This part carries a rolling pipe camera inside its fixed plug, in dry nitrogen. Stations run forward from the rear bearing's rear face.

- Bearings: 12 x 24 x 6 mm, at 0 and 26; inner rings slide on.
- Fixed gear: teeth from 36.5 to 39.5, hub from 32.4, bore 14.4 mm, round our part.
- Gearmotor: 12 x 10 mm, turns with our part, its axis 13.5 mm off centre, on +x. Its 7 mm shaft points rearward and carries a pinion in mesh with that gear. Two M1.6 screws, 9 mm apart, with heads 1.6 mm high.
- Camera barrel: bore 41 mm, ending at a shoulder at 55.5. Four radial M3 screws, two each on +y and -y, at 45 and 52.
- Slip ring: 7.9 x 17 mm, starting at -2.7; its wires run forward.
- Circuit board: in front, on two M2 standoffs at (-8, 12) and (-8, -12).
- Load: 126 N forward from gas pressure.
- 60 a year.

A slim shaft for the bearings and a wide drum for the barrel are turned as one piece, so they run true to each other.

The shaft is 11.99 mm, and 14 mm through the fixed gear. A circlip groove behind the rear bearing takes the gas load: on the ring left between 11.5 and 8 mm, 126 / 54 = 2.3 MPa. The slip ring lies in an 8 mm seat, and its wires leave through a 6 mm bore into a 22 mm recess.

The drum is 40.92 mm wide and 14 mm long, and ends at the barrel's shoulder. A milled slot holds the motor against a 2 mm web. Pinion 3 mm, gap for the screw heads 2 mm and web 2 mm use up the 7 mm shaft.

The loads alone wouldn't need 42CrMo4. Pre-hardened, it gives hard bearing seats and strong small threads without later heat treatment, and in dry nitrogen it needn't be stainless.

The model, in FreeCAD:

```python
"""Spindle. z runs forward; station 0, the rear bearing's rear face, is at z = 10.5."""

import FreeCAD as App
import Part
from FreeCAD import Vector
from math import radians, tan

CAMERA_BOARD_HOLES = [(-8, 12), (-8, -12)]
FINE_MODULE = 0.5
SUN_TEETH = 40
ROLL_TEETH = 14
ROLL_BEARING = (12, 24, 6)
ROLL_BEARINGS_AT = (10.5, 36.5)
SPINDLE_END, SPINDLE_BORE, DRUM_D, DRUM_AT, DRUM_END, DRUM_RECESS, SPINDLE_SCREWS = 7.8, 6, 41, 52, 66, (22, 57), (55.5, 62.5)
SLIP_RING_SEAT = (8, 17.2)  # diameter and depth; the slip ring's case is bedded here in silicone
SMALL_MOTOR_PITCH = 9
MOTOR_WALL = 2
ROLL_MOTOR_X, ROLL_MOTOR_AT = FINE_MODULE * (SUN_TEETH + ROLL_TEETH) / 2, DRUM_AT + MOTOR_WALL
PITCH = {1.6: 0.35, 2: 0.4, 3: 0.5, 4: 0.7, 5: 0.8, 6: 1, 14: 1}
SLIDE = 0.01  # play of a bearing's other ring: only one of the two is tight
CLEARANCE = {1.6: 1.8, 2: 2.2, 3: 3.4, 4: 4.5, 5: 5.5, 6: 6.6}
Y, Z = Vector(0, 1, 0), Vector(0, 0, 1)


def spin(corners):
    """Revolves a half section (radius, z) about z."""
    points = [Vector(r, 0, z) for r, z in corners]
    return Part.Face(Part.makePolygon(points + points[:1])).revolve(Vector(0, 0, 0), Z, 360)


def groove(radius, at, depth, width):
    """The corners of a groove in an outside diameter, going up z."""
    return [(radius, at - width / 2), (radius - depth, at - width / 2), (radius - depth, at + width / 2), (radius, at + width / 2)]


def hole(at, along, *steps, point=False):
    """A hole of steps (diameter, depth), with a drill's point if asked."""
    corners, top = [(0, 0)], 0
    for d, depth in steps:
        corners += [(d / 2, top), (d / 2, depth)]
        top = depth
    corners.append((0, top + point * steps[-1][0] / 2 * tan(radians(20))))
    tool = spin(corners)
    tool.Placement = App.Placement(at, App.Rotation(Z, along))
    return tool


def tapped(at, along, size, depth):
    """A blind thread, drilled two pitches deeper."""
    return hole(at, along, (size, depth), (round(size - PITCH[size], 2), depth + 2 * PITCH[size]), point=True)


def spindle_blank():
    shoulder, clip, r, drum = ROLL_BEARINGS_AT[1] + ROLL_BEARING[2], ROLL_BEARINGS_AT[0] - 0.55, (ROLL_BEARING[0] - SLIDE) / 2, DRUM_D / 2 - 0.04
    (seat, depth), (recess, floor), bore = SLIP_RING_SEAT, DRUM_RECESS, SPINDLE_BORE / 2
    return [
        (seat / 2, SPINDLE_END + 0.3), (seat / 2 + 0.3, SPINDLE_END),
        (r - 0.4, SPINDLE_END), (r, SPINDLE_END + 0.4),
        *groove(r, clip, r - 5.75, 1.1),
        (r, shoulder), (7, shoulder), (7, DRUM_AT),
        (drum - 0.3, DRUM_AT), (drum, DRUM_AT + 0.3),
        (drum, DRUM_END - 0.3), (drum - 0.3, DRUM_END),
        (recess / 2 + 0.5, DRUM_END), (recess / 2, DRUM_END - 0.5),
        (recess / 2, floor), (bore, floor), (bore, SPINDLE_END + depth), (seat / 2, SPINDLE_END + depth),
    ]


def motor_pocket():
    x = ROLL_MOTOR_X - 6.2
    pocket = Part.makeBox(25 - x, 15, DRUM_END - ROLL_MOTOR_AT, Vector(x, -7.5, ROLL_MOTOR_AT))
    inner = [e for e in pocket.Edges if e.BoundBox.XMax < x + 0.01 and e.BoundBox.ZLength > 1]
    return pocket.makeFillet(3.5, inner)


def motor_holes(at, along, across, depth):
    """Shaft and screw holes of an N20 gearmotor."""
    holes = [hole(at, along, (4.1, depth))]
    for s in (1, -1):
        holes.append(hole(at + across * (s * SMALL_MOTOR_PITCH / 2), along, (CLEARANCE[1.6], depth)))
    return holes


# its drum carries the barrel, up to a shoulder
spindle = spin(spindle_blank())
spindle = spindle.cut(motor_pocket())
holes = motor_holes(Vector(ROLL_MOTOR_X, 0, DRUM_AT), Z, Y, MOTOR_WALL)
for x, y in CAMERA_BOARD_HOLES:
    holes.append(tapped(Vector(x, y, DRUM_END), Z * -1, 2, 5))
for s in (1, -1):
    for z in SPINDLE_SCREWS:
        holes.append(tapped(Vector(0, s * DRUM_D / 2, z), Y * -s, 3, 5))
for tool in holes:
    spindle = spindle.cut(tool)

result = spindle.removeSplitter()
Part.show(result)
```
